- Holds a flat arm against the outer face of the right hip plate of an exoskeleton.
- Datum: the arm's centre line, and the hip axis for distances to the rear. Heights are from the hip plate's face.
- Arm: 49.85 mm high and 12 mm thick. It starts 34 mm behind the hip axis and runs rearward.
- Two 6 mm dowels, 45 mm behind and 17 mm above and below, join arm and plate and carry the hip's 100 Nm. They sit in open holes of the arm and must not work out.
- Four M6 screws come through the hip plate, 43 and 59 mm behind, 31 mm above and below. They reach 12 mm past its face.
- An M5 locking screw goes in from outside to a thread in the hip plate, 59 mm behind and 9 mm below, through the arm.
- Indoor use, taken off for service; 80 a year.

The dowels carry the torque, so this part only has to press the arm home and cover the dowels' holes. 6061 is enough, and at 80 a year it is milled from bar, tumbled and anodised.

It is a saddle, 34 mm long and 78 mm high, with a channel 50 mm high for the arm. The channel's roof is 12 mm from the hip plate, the arm's own thickness, while the saddle's feet stop 0.5 mm short of the plate. The four M6 screws therefore squeeze the arm and never close on the feet.

The M6 threads are blind and 13.5 mm deep, so the 12 mm of screw does not bottom and the outside stays closed. The roof is 10.5 mm thick and takes the sunk head of the M5 screw.

The front 10 mm stands 2 mm proud as a rib round the outside, and a shallow slot is cut in the outer face.

The part in FreeCAD (millimetres):

```python
"""Right arm clamp.

The origin is straight above the hip axis, at the height of the arm's centre line and on the hip plate's outer face; y is up and z outward.
The left clamp is drawn first, with x to the rear. Mirrored, the right one has x to the front, so it lies at negative x.
"""

import FreeCAD as App
import Part
from FreeCAD import Vector

PITCH = {3: 0.5, 4: 0.7, 5: 0.8, 6: 1.0, 8: 0.75, 10: 1.5}
CLEARANCE = {3: 3.4, 4: 4.5, 5: 5.5, 6: 6.6}
SUNK_HEAD = 2.24
ARM_H = 50
ARM_T = 12
CLAMP_X, CLAMP_H, CLAMP_T, CLAMP_RIB, LOCK_X, LOCK_Y, CLAMP_SLOT = (34, 68), 78, 22.5, (10, 2), 59, 9, (58, -20, 12, 3.6)
CLAMP_NIP = 0.5
Z = Vector(0, 0, 1)


def tapped(size, points, way, depth):
    holes = []
    for p in points:
        holes.append(Part.makeCylinder((size - PITCH[size]) / 2, depth + 3 * PITCH[size], Vector(*p), way))
        holes.append(Part.makeCylinder(size / 2, depth, Vector(*p), way))
    return holes


def clear(size, points, way, depth, sunk=False):
    d, sink = CLEARANCE[size], SUNK_HEAD * size
    holes = []
    for p in points:
        holes.append(Part.makeCylinder(d / 2, depth, Vector(*p), way))
        if sunk:
            holes.append(Part.makeCone(sink / 2, d / 2, (sink - d) / 2, Vector(*p), way))
    return holes


CLAMP_SCREWS = [(x, s * 31, CLAMP_NIP) for x in (43, 59) for s in (-1, 1)]
CLAMP_HOLES = tapped(6, CLAMP_SCREWS, Z, 13.5) + clear(5, [(LOCK_X, -LOCK_Y, CLAMP_T)], -Z, CLAMP_T - ARM_T, sunk=True)


def span(xs, ys, z, height):
    """A block between two x and two y, standing on z."""
    return Part.makeBox(xs[1] - xs[0], ys[1] - ys[0], height, Vector(xs[0], ys[0], z))


def slot(x, y, z, length, width, height):
    """A block with round ends, along x, standing on z."""
    r, c = width / 2, (length - width) / 2
    a, b = Vector(x - c, y - r, z), Vector(x + c, y - r, z)
    d, e = Vector(x + c, y + r, z), Vector(x - c, y + r, z)
    wire = Part.Wire([
        Part.LineSegment(a, b).toShape(),
        Part.Arc(b, Vector(x + c + r, y, z), d).toShape(),
        Part.LineSegment(d, e).toShape(),
        Part.Arc(e, Vector(x - c - r, y, z), a).toShape(),
    ])
    return Part.Face(wire).extrude(Vector(0, 0, height))


def upright_edges(shape, x):
    """The edges along z at one x."""
    return [e for e in shape.Edges if all(abs(v.X - x) < 1e-4 for v in e.Vertexes)
            and abs(e.Vertexes[0].Y - e.Vertexes[-1].Y) < 1e-4]


def make_left_arm_clamp():
    """A saddle: its four screws squeeze the arm onto the hip plate, and it covers the two dowels that carry the hip's torque."""
    rib, top = CLAMP_X[0] + CLAMP_RIB[0], CLAMP_H / 2
    half = [(CLAMP_X[0], top + CLAMP_RIB[1]), (rib, top + CLAMP_RIB[1]), (rib + 3, top), (CLAMP_X[1], top)]

    # the rib runs round its ends
    points = [Vector(x, y, CLAMP_NIP) for x, y in half + [(x, -y) for x, y in half[::-1]]]
    face = Part.Face(Part.makePolygon(points + points[:1]))
    clamp = face.extrude(Vector(0, 0, CLAMP_T + CLAMP_RIB[1] - CLAMP_NIP))
    clamp = clamp.makeFillet(2, upright_edges(clamp, CLAMP_X[0]) + upright_edges(clamp, CLAMP_X[1]))
    clamp = clamp.makeFillet(7, upright_edges(clamp, rib + 3))

    clamp = clamp.cut(span((rib, CLAMP_X[1]), (-CLAMP_H, CLAMP_H), CLAMP_T, CLAMP_RIB[1]))
    clamp = clamp.cut(span(CLAMP_X, (-ARM_H / 2, ARM_H / 2), 0, ARM_T))
    x, y, length, width = CLAMP_SLOT
    clamp = clamp.cut(slot(x, y, CLAMP_T - 1, length, width, 1))
    for hole in CLAMP_HOLES:
        clamp = clamp.cut(hole)
    return clamp.removeSplitter()


left = make_left_arm_clamp()
right = left.mirror(Vector(0, 0, 0), Vector(1, 0, 0))

result = right
Part.show(result)
```
